Automatic charging at 48 V and 20 A goes through two square copper contacts in a robot's rear, and this part insulates and holds them. From the outer face of a 4 mm steel panel, the contacts' faces must stand 32 mm out, flush with the robot's skin. Each contact is 30 mm square with 3 mm corners and 18 mm long, one 28 mm above and one 28 mm below the centre. An M6 stud from its back passes the panel through a 24.5 mm hole and takes an 18 mm washer, nuts and a cable lug behind. Two M4 threads in the panel lie 54 mm above and below the centre. The plastic skin's inner face is 29 mm from the panel. The contacts must not turn while their nuts are tightened. We build 300 a year.

Live metal has to pass a steel panel, so I mill the block from acetal: it insulates, cuts cleanly and needs no mould for 300 pieces.

The body is 44 x 124 x 28 mm, which leaves 1 mm behind the skin. Each contact drops 14 mm into a 30.4 mm square pocket and stands 4 mm out, so its face is at 32 mm. The square pocket stops it turning, and 24 mm of acetal under it, spigot included, takes the stud's clamping. Between the two pockets 25.6 mm of plastic remain.

At the back, two 24 mm spigots go through the panel's holes and end 6 mm beyond it. Washer, nuts and lug sit on their ends, clear of the steel. The M4 screws' heads sit in counterbores 7 mm deep, away from the charger's contacts. Two set-ups do it: pockets and outline, then the back with its spigots.

The part in CadQuery (millimetres):

```python
"""Charge block. Its spigots carry the studs, nuts and lugs clear of the steel panel."""

import cadquery as cq

CLEAR = {3: 3.4, 4: 4.5, 5: 5.5, 6: 6.6, 8: 9, 10: 11}
PANEL_T = 4
BLOCK, BLOCK_SCREWS, BLOCK_COUNTERBORE, BLOCK_SPIGOT = (44, 124, 28), [(0, -54), (0, 54)], 7, (24, PANEL_T + 6)  # the spigots pass the steel panel
CONTACTS = [(0, -28), (0, 28)]
CONTACT_W = 30
CONTACT_R = 3
CONTACT_SUNK = 14
CONTACT_PLAY = 0.4

height, (spigot, spigot_l) = BLOCK[2], BLOCK_SPIGOT

pockets = (
    cq.Workplane("XY", origin=(0, 0, height - CONTACT_SUNK))
    .pushPoints(CONTACTS)
    .rect(CONTACT_W + CONTACT_PLAY, CONTACT_W + CONTACT_PLAY)
    .extrude(CONTACT_SUNK)
    .edges("|Z")
    .fillet(CONTACT_R + CONTACT_PLAY / 2)
)

result = (
    cq.Workplane("XY")
    .box(*BLOCK, centered=(True, True, False))
    .edges("|Z")
    .fillet(4)
    .union(cq.Workplane("XY").pushPoints(CONTACTS).circle(spigot / 2).extrude(-spigot_l))
    .cut(pockets)
    .cut(
        cq.Workplane("XY", origin=(0, 0, -spigot_l))
        .pushPoints(CONTACTS)
        .circle(CLEAR[6] / 2)
        .extrude(spigot_l + height)
    )
    .copyWorkplane(cq.Workplane("XY", origin=(0, 0, height)))
    .pushPoints(BLOCK_SCREWS)
    .cboreHole(CLEAR[4], 8, BLOCK_COUNTERBORE)
)
```
